At the very top of our carrier, a laser scanner stands on a short upright post of 25 mm square steel tube. Provide the seat between them.

The scanner is 84 mm across, 74 mm high and weighs 0.45 kg. In its base are four M4 threads, 10 mm deep, on a 64 mm circle, at 45 degrees to the post's sides. Screws can only come from below, past the post. Bumps reach 10 g. Nothing may stick out past the scanner's body, where branches would catch, and the seat must be flat enough not to strain its base. One per vehicle, 100 a year, outdoors.

I cut a plain disc of 3 mm S235 and weld it on the end of the post. It has the scanner's own 84 mm diameter: the whole base is supported and no edge stands out.

At 10 g the scanner pushes sideways with 44 N, about 37 mm above the plate. That makes 1.6 Nm, or 36 N on a pair of screws 45 mm apart. Strength therefore asks for little; the 3 mm are there so that the weld round the post pulls the disc less out of flat. It can still draw the rim down by some tenths of a millimetre, and the screws would then bend the scanner's base over the raised middle. So after welding, the top is filed until a 0.1 mm feeler no longer goes under a straightedge laid across it, and only then are post and disc painted.

Four 4.5 mm holes on the 64 mm circle leave 12 mm between the post's corner and a 7 mm screw head, room enough for a hex key from below. A 10 mm screw then reaches 7 mm into the scanner's thread. Laser cutting gives outline and holes in one go, and tumbling removes the burr.

The part in build123d (millimetres):

```python
"""Mast plate."""

from functools import cache
from math import cos, radians, sin
from build123d import *

MAST_PLATE_T = 3
SCANNER_D = 84
SCANNER_CIRCLE = 64
UP = (Align.CENTER, Align.CENTER, Align.MIN)
CLEARANCE = {3: 3.4, 4: 4.5, 5: 5.5, 6: 6.6, 8: 9, 10: 11, 12: 13.5, 16: 16.5, 22: 22.5}


def polar(r, angle):
    return r * cos(radians(angle)), r * sin(radians(angle))


def ring_of(d, count, start=0):
    return [polar(d / 2, start + 360 * k / count) for k in range(count)]


SCANNER_HOLES = ring_of(SCANNER_CIRCLE, 4, 45)


@cache
def make_mast_plate():
    with BuildPart() as part:
        Cylinder(SCANNER_D / 2, MAST_PLATE_T, align=UP)
        with Locations(*SCANNER_HOLES):
            Hole(CLEARANCE[4] / 2)
    return part.part


result = make_mast_plate()
```
